Each rescue float carries its station's code on the port side, so that crews can tell their craft apart. Lengths run aft from a datum 5 mm ahead of the float's nose; angles run down from the crown.

- Code: four characters, 40 mm high and about 100 mm long in all.
- Base: an orange cloth cover, curved to a radius of 178 mm.
- A short seam ends at 50 mm, at 53 degrees; do not cover it.
- A rope flap is sewn on at 76 degrees; leave its seam free.
- A hand grip hangs over the cover from about 170 mm aft; the code must stay ahead of it.
- Sun, river water, rubbing, and a cover that flexes.
- 150 a year, each with its own code.

A rigid plate would crack or peel on a cover that flexes, so the patch is coated cloth, 1 mm thick like the cover itself. It is cut flat, bends one way round the float and is sewn on. Yellow stands out against the orange.

It runs from 51.5 to 70 degrees, which is 58 mm along the curve: 40 mm for the characters, and 9 mm above and below for the seam. The lower edge stays 6 degrees, or 19 mm, clear of the flap.

It starts at 52 mm, just behind the short seam, and is 175 mm long. The code has the first 118 mm to itself. The rest runs on beneath the grip and stays blank.

A blank patch would not tell one station's craft from another's. So the four characters are stencilled on it before it is sewn on, in black, 40 mm high and starting 9 mm behind its fore edge, with an outdoor ink made for the cloth's coating, which bonds to it and bends with it. One set of stencils serves all the codes.

The part in build123d (millimetres):

```python
"""Name patch. X runs aft from its fore edge, which lies 52 mm aft of the brief's datum; Z runs up from the axis of the cover's curve, and port is -Y."""

import math
from build123d import *

FLOAT_R = 178
CLOTH = 1
PATCH_L = 175
PATCH_FROM = 51.5
PATCH_TO = 70


def sin(degrees):
    return math.sin(math.radians(degrees))


def cos(degrees):
    return math.cos(math.radians(degrees))


def polar(length, degrees):
    return Vector(length * cos(degrees), length * sin(degrees))


def walk(start, heading, moves):
    """Follows moves, each a straight length or a bend (radius, degrees to the left); gives (point, heading) at the start, middle and end of each."""
    at, legs = Vector(start), []
    for move in moves:
        if isinstance(move, tuple):
            radius = math.copysign(*move)
            centre = at + polar(radius, heading + 90)
            legs.append([(centre - polar(radius, heading + move[1] * f + 90), heading + move[1] * f) for f in (0, 0.5, 1)])
        else:
            legs.append([(at + polar(move * f, heading), heading) for f in (0, 0.5, 1)])
        at, heading = legs[-1][-1]
    return legs


def track(course, aside=0):
    """The lines and arcs of a course (start, heading, moves), so far to its left."""
    points = [[at + polar(aside, heading + 90) for at, heading in leg] for leg in walk(*course)]
    return [Edge.make_three_point_arc(*p) if isinstance(move, tuple) else Edge.make_line(p[0], p[2]) for p, move in zip(points, course[2])]


def strip(course, thickness):
    """The section of a strip whose middle follows a course."""
    left, right = track(course, thickness / 2), track(course, -thickness / 2)
    return Face(Wire([*left, *right, Edge.make_line(left[0] @ 0, right[0] @ 0), Edge.make_line(left[-1] @ 1, right[-1] @ 1)]))


def sector_course(radius, thickness, start, end):
    """The course of cloth that lies on a radius of the float, between two angles to port of the crown."""
    return polar(radius + thickness / 2, 90 + start), 180 + start, [(radius + thickness / 2, end - start)]


section = strip(sector_course(FLOAT_R, CLOTH, PATCH_FROM, PATCH_TO), CLOTH)
# Before it is sewn on, the code is stencilled on its outer face in black ink: 40 high, from 9 behind the fore edge and 9 below the upper one
with BuildPart() as patch:
    extrude(Plane.YZ * section, amount=PATCH_L, dir=(1, 0, 0))

result = patch.part
```
